The longer link of a concealed hinge also ends the door's swing in both directions. 500,000 a year are needed, greased and in view when the door is open.

Datum: the arm pivot; x toward the boss pivot, 19.4 mm away; z toward the link's back.
- Arm: 12 mm wide inside, rivet 2.4 mm.
- Boss: pocket 10.7 mm wide at the pivot. Two 2.8 mm studs stand in from its walls to 4.0 mm off the middle.
- An inner link 7.4 mm wide swings inside this one. At full opening its eye, of 2.25 mm radius, is centred at (13.6, 1.6) on a 2.4 mm rivet through the boss.
- Opening stop: two boss pads, each from (10.2, 0.9) to (11.9, 1.9) at full opening.
- Closing stop: a 2.5 mm cross pin, centred at (22.7, 3.6) when shut to the limit.
- Load at the opening stop: 470 N at the arm pivot, 1,020 N over both studs.

Another link has to swing inside this one, which makes it a channel with nothing across its middle. The web's inner face lies at z 4.0, 0.15 mm above the inner link's eye at full opening.

It is 11.7 mm wide in the arm and narrows to 10.4 mm for the boss's pocket. The sheet is 1.2 mm, so the flanges leave 8.0 mm between them there.

A lobe on each flange lands on its pad at full opening. Beside the lobe, a notch clears the boss's rivet by 0.15 mm. The far ends have heels slanted at 20°, which meet the cross pin at the closing limit.

The opening stop sets the material: C45, hardened through, for a nominal stress that I put at about 950 MPa, still to be proof-tested. The link is formed from soft spheroidised strip before hardening, because its inside bends are only 0.6 mm. Holes of 2.5 and 2.9 mm give 0.1 mm of play. The web's rear end carries a lip bent down by 57°. The finish is nickel.

The model, in FreeCAD:

```python
"""Outer link."""

import math

import FreeCAD as App
import Part
from FreeCAD import Vector


def polar(length, angle):
    return Vector(length * math.cos(math.radians(angle)), length * math.sin(math.radians(angle)), 0)


def turned(point, angle):
    return polar(point.Length, bearing(point) + angle)


def bearing(way):
    return math.degrees(math.atan2(way.y, way.x))


def corner_angle(a, b, opposite):
    """The angle between a triangle's sides a and b."""
    return math.degrees(math.acos((a * a + b * b - opposite ** 2) / (2 * a * b)))


def eye(before, centre, radius, after):
    """The corners that lead from one corner anticlockwise round a circle to the next."""
    p, q = Vector(*before[:2]) - centre, Vector(*after[:2]) - centre
    start = bearing(p) + math.degrees(math.acos(radius / p.Length))
    step = (bearing(q) - math.degrees(math.acos(radius / q.Length)) - start) % 360 / 2
    tips = [centre + polar(radius / math.cos(math.radians(step / 2)), start + k * step) for k in (0.5, 1.5)]
    return [before, *[(tip.x, tip.y, radius) for tip in tips], after]


def both_sides(half):
    """The corners of a half outline, with their mirror image across the x axis."""
    return [*half, *[(x, -y, *radius) for x, y, *radius in half[::-1]]]


RIVET_D = 2.4
PIVOT_HOLE = 2.5
INNER_RIVET, OUTER_RIVET = Vector(55.5, -8.9), Vector(62.3, -0.3)
HALF = 7
EAR_R = 2.5
OPEN, OPEN_MAX, SHUT = 115, 120, -5  # it shuts past square, so that the door still closes on a tilted arm with play in its pivots
BOSS_AT, BOSS_TURN = Vector(75.2, -12.7), 90 - OPEN
OUTER_PIN, INNER_PIN = Vector(-0.7, -4.9), Vector(-4.9, -0.6)  # they throw the door 18 mm forward, clear of the cabinet's edge
STOP_PIN = Vector(-4.7, -7.6)
STOP_D = 2.5
CHEEK_HALF = 8.8
BOSS_FRONT = -8.5
RIM_Z = 1
PILLAR_X = -6.3
PAD_Z = 0.5


def on_boss(point):
    return BOSS_AT + turned(point, BOSS_TURN)


STUD_EYE = 2.9
OUTER_WAY = on_boss(OUTER_PIN) - OUTER_RIVET
OUTER_L, INNER_L = OUTER_WAY.Length, (on_boss(INNER_PIN) - INNER_RIVET).Length


def boss_on_link(door):
    """The boss's angle on the outer link when the door stands so many degrees open."""
    centre = INNER_RIVET - OUTER_RIVET - turned(INNER_PIN - OUTER_PIN, 90 - door)
    return 90 - door - bearing(centre) - corner_angle(OUTER_L, centre.Length, INNER_L)


def on_link(door, x, z, *radius):
    """Where a corner of the boss lies on the outer link."""
    at = turned(Vector(x, z) - OUTER_PIN, boss_on_link(door))
    return (OUTER_L + at.x, at.y, *radius)


LINK_T, LINK_R, EYE_R = 1.2, 0.6, 2.25
OPEN_X, OPEN_RISE = on_link(OPEN_MAX, INNER_PIN.x, INNER_PIN.y)
LINK_TOP = OPEN_RISE + EYE_R + 0.15 + LINK_T  # the web clears the inner link's eye at full opening
LINK_END, HEEL_SLANT = OUTER_L + 2.4, 20
LINK_HALF, WAIST_HALF, WAIST_FROM, WAIST_TO = 5.85, 5.2, 8.5, 10.5
LINK_PLAN = (LINK_HALF, WAIST_FROM, WAIST_HALF, WAIST_TO)
LINK_FOLD, LINK_WEB_FROM, LINK_WEB_END, LINK_NOTCH = LINK_TOP - LINK_T - LINK_R, 1, OUTER_L - 0.8, OPEN_RISE + RIVET_D / 2 + 0.15
HOOD_TURN, HOOD_R, HOOD_START, HOOD_L = 57, 1.5, 0.5, 3.7
HEEL, HEEL_RUN = Vector(*on_link(SHUT, STOP_PIN.x, STOP_PIN.y)) - polar(STOP_D / 2, HEEL_SLANT), math.tan(math.radians(HEEL_SLANT))
HEEL_EDGE = [(LINK_END, HEEL.y - (LINK_END - HEEL.x) / HEEL_RUN, 1), (HEEL.x - (LINK_FOLD - HEEL.y) * HEEL_RUN, LINK_FOLD, 0.2)]
STOP_LOBE = [on_link(OPEN_MAX, *corner) for corner in [(BOSS_FRONT, RIM_Z + 0.2, 0.4), (BOSS_FRONT + 0.3, PAD_Z, 0.3), (PILLAR_X, PAD_Z, 0.3)]]
LINK_EDGE = [(LINK_WEB_FROM, EAR_R, 0.5), *eye((0.2, EAR_R), Vector(), EAR_R, STOP_LOBE[0])[1:], *STOP_LOBE[1:], (OPEN_X - 0.8, LINK_NOTCH, 1.3),
             (OPEN_X + 1.9, LINK_NOTCH, 1.8), (OUTER_L - 2.4, -EAR_R, 2), (LINK_END, -EAR_R, EAR_R), *HEEL_EDGE,
             (LINK_WEB_END, LINK_FOLD, 0.3)]


def outline(corners):
    """A closed wire through corners (x, y) or (x, y, radius)."""
    points, path = [Vector(*c[:2]) for c in corners], []
    for k, (at, corner) in enumerate(zip(points, corners)):
        if not corner[2:]:
            path.append((at, None, at))
            continue
        back, on = (points[k - 1] - at).normalize(), (points[(k + 1) % len(points)] - at).normalize()
        radius, half_angle = corner[2], back.getAngle(on) / 2
        reach = radius / math.tan(half_angle)
        middle = at + (back + on).normalize() * (radius / math.sin(half_angle) - radius)
        path.append((at + back * reach, middle, at + on * reach))
    last = path[-1][2]
    edges = []
    for start, middle, end in path:
        if (start - last).Length > 1e-5:
            edges.append(Part.LineSegment(last, start).toShape())
        if middle is not None:
            edges.append(Part.Arc(start, middle, end).toShape())
        last = end
    return Part.Wire(edges)


def across(wire, half):
    """A wire's profile, stood up in the XZ plane and extruded to both sides of it."""
    face = Part.Face(wire.translated(Vector(0, 0, -half)))
    return face.extrude(Vector(0, 0, 2 * half)).rotated(Vector(), Vector(1, 0, 0), 90)


def cross_hole(x, diameter):
    return Part.makeCylinder(diameter / 2, 2 * CHEEK_HALF, Vector(x, -CHEEK_HALF, 0), Vector(0, 1, 0))


def link_skin(top, plan, radius, depth):
    """All that lies under a waisted link's outer face (depth 0) or its inner face; radius: its bends' outer one."""
    wide, start, narrow, end = plan
    shift = depth * math.tan(math.atan2(wide - narrow, end - start) / 2)
    side = [(-7, wide - depth), (start - shift, wide - depth, 4 - depth), (end - shift, narrow - depth, 3 + depth), (26, narrow - depth)]
    z = top - depth
    block = Part.Face(outline(both_sides(side)).translated(Vector(0, 0, z))).extrude(Vector(0, 0, -14))
    # the top edges along both sides, without those across the ends
    bends = [
        edge for edge in block.Edges
        if all(abs(v.Z - z) < 1e-5 for v in edge.Vertexes)
        and abs(edge.Vertexes[0].X - edge.Vertexes[-1].X) > 1e-5
    ]
    return block.makeFillet(radius - depth, bends)


def outer_skin(depth):
    return link_skin(LINK_TOP, LINK_PLAN, LINK_R + LINK_T, depth)


def link_hood():
    centre = Vector(HOOD_START, LINK_TOP - LINK_T - HOOD_R)
    outer = [centre + polar(HOOD_R + LINK_T, 90 + turn) for turn in (0, HOOD_TURN / 2, HOOD_TURN)]
    inner = [centre + polar(HOOD_R, 90 + turn) for turn in (0, HOOD_TURN / 2, HOOD_TURN)]
    tail = polar(HOOD_L, 180 + HOOD_TURN)
    wire = Part.Wire([
        Part.Arc(*outer).toShape(),
        Part.makePolygon([outer[2], outer[2] + tail, inner[2] + tail, inner[2]]),
        Part.Arc(*inner[::-1]).toShape(),
        Part.makePolygon([inner[0], Vector(LINK_WEB_FROM, LINK_TOP - LINK_T), Vector(LINK_WEB_FROM, LINK_TOP), outer[0]]),
    ])
    return across(wire, LINK_HALF - LINK_T - LINK_R)


link = (
    outer_skin(0)
    .cut(outer_skin(LINK_T))
    .common(across(outline([*LINK_EDGE, (LINK_WEB_END, LINK_TOP + 1), (LINK_WEB_FROM, LINK_TOP + 1)]), HALF))
    .fuse(link_hood())
    .cut(cross_hole(0, PIVOT_HOLE))
    .cut(cross_hole(OUTER_L, STUD_EYE))
    .removeSplitter()
)

result = link
Part.show(result)
```
